An arc chute cools and divides the arc of a 690 V switch between steel plates. Design the plain plate; we use 960,000 a year. It stands between two insulating cheeks, 1.5 mm thick, whose inner faces are 27 mm apart. Take the plate's inner edge, nearest the contacts, as datum. Each cheek has two slots for it, 3.3 mm long and 1.5 mm wide, centred 9 and 32 mm from that edge, and the plates must hold the cheeks together. A pair of live copper blades, up to 10 mm thick over both, sweeps across midway between the cheeks and reaches up to 18 mm past the edge without touching. The arc starts at the blades and should be drawn outward, away from them. A lid limits the plate's length to 44 mm.

Steel draws an arc in because it is magnetic, and the pull is towards the closed end of a notch. So the plate is a 38 mm long fork. Its notch is 15 mm wide for the first 17 mm, which leaves 2.5 mm on each side of the blades and over 1 mm at their tips, then narrows to a point at 26 mm, where the arc is led beyond the blades' reach. The two legs are 6 mm wide.

I blank it from soft 1.2 mm strip, which goes into the 1.5 mm slots with 0.3 mm play. Two tabs on each side, 3 mm wide, pass through the cheeks. Their ends are staked to heads 4.6 mm wide and 0.5 mm high, wider than the slots. The plates thus tie the chute together without screws, and that is why the steel must be soft. The legs' tips and the notch have rounded corners.

CAD program (OpenSCAD, mm):

```openscad
// Splitter. X points outward from the inner edge, Y from cheek to cheek, with 0 midway.

$fn = 96;

CHUTE_W = 30;
CHEEK_T = 1.5;
CHUTE_IN = CHUTE_W - 2 * CHEEK_T;
SPLITTER_T = 1.2;
SPLITTER_L = 38;
NOTCH_W = 15;
NOTCH_L = 17;
NOTCH_APEX = 26;
TABS = [9, 32];
TAB_W = 3;
STAKE_W = 4.6;
STAKE_H = 0.5;

function about_x(corners) = [
    each corners,
    for (i = [len(corners) - 1 : -1 : 0])
        if (corners[i][1] != 0) [corners[i][0], -corners[i][1], corners[i][2]]
];

function xy(c) = [c[0], c[1]];
function unit(v) = v / norm(v);

// Points of the arc of radius r that rounds corner p between its neighbours a and b.
function rounded(a, p, b, r) =
    let (
        u = unit(a - p),
        v = unit(b - p),
        half = acos(u * v) / 2,
        centre = p + unit(u + v) * r / sin(half),
        from = p + u * r / tan(half) - centre,
        start = atan2(from[1], from[0]),
        turn = sign(u[1] * v[0] - u[0] * v[1]) * (180 - 2 * half),
        steps = ceil($fn * abs(turn) / 360)
    )
    [for (i = [0 : steps]) centre + r * [cos(start + turn * i / steps), sin(start + turn * i / steps)]];

// The face inside corners [x, y, radius].
module outline(corners) {
    n = len(corners);
    polygon([
        for (i = [0 : n - 1])
            let (c = corners[i])
            each c[2] > 0
                ? rounded(xy(corners[(i + n - 1) % n]), xy(c), xy(corners[(i + 1) % n]), c[2])
                : [xy(c)]
    ]);
}

// Corners of the tabs along the edge of a plate that stands between the cheeks.
function tabbed(places, width, tip) =
    let (edge = CHUTE_IN / 2)
    [
        for (i = [len(places) - 1 : -1 : 0])
            for (c = [[1, edge], [1, tip], [-1, tip], [-1, edge]])
                [places[i] + c[0] * width / 2, c[1], 0]
    ];

splitter_outline = about_x([
    [SPLITTER_L, CHUTE_IN / 2, 1],
    each tabbed(TABS, TAB_W, CHUTE_W / 2),
    [0, CHUTE_IN / 2, 2.5],
    [0, NOTCH_W / 2, 2.5],
    [NOTCH_L, NOTCH_W / 2, 4],
    [NOTCH_APEX, 0, 2]
]);

linear_extrude(SPLITTER_T)
    union() {
        outline(splitter_outline);
        for (x = TABS, way = [1, -1])
            translate([x, way * (CHUTE_W + STAKE_H) / 2])
                square([STAKE_W, STAKE_H], center = true);
    }
```
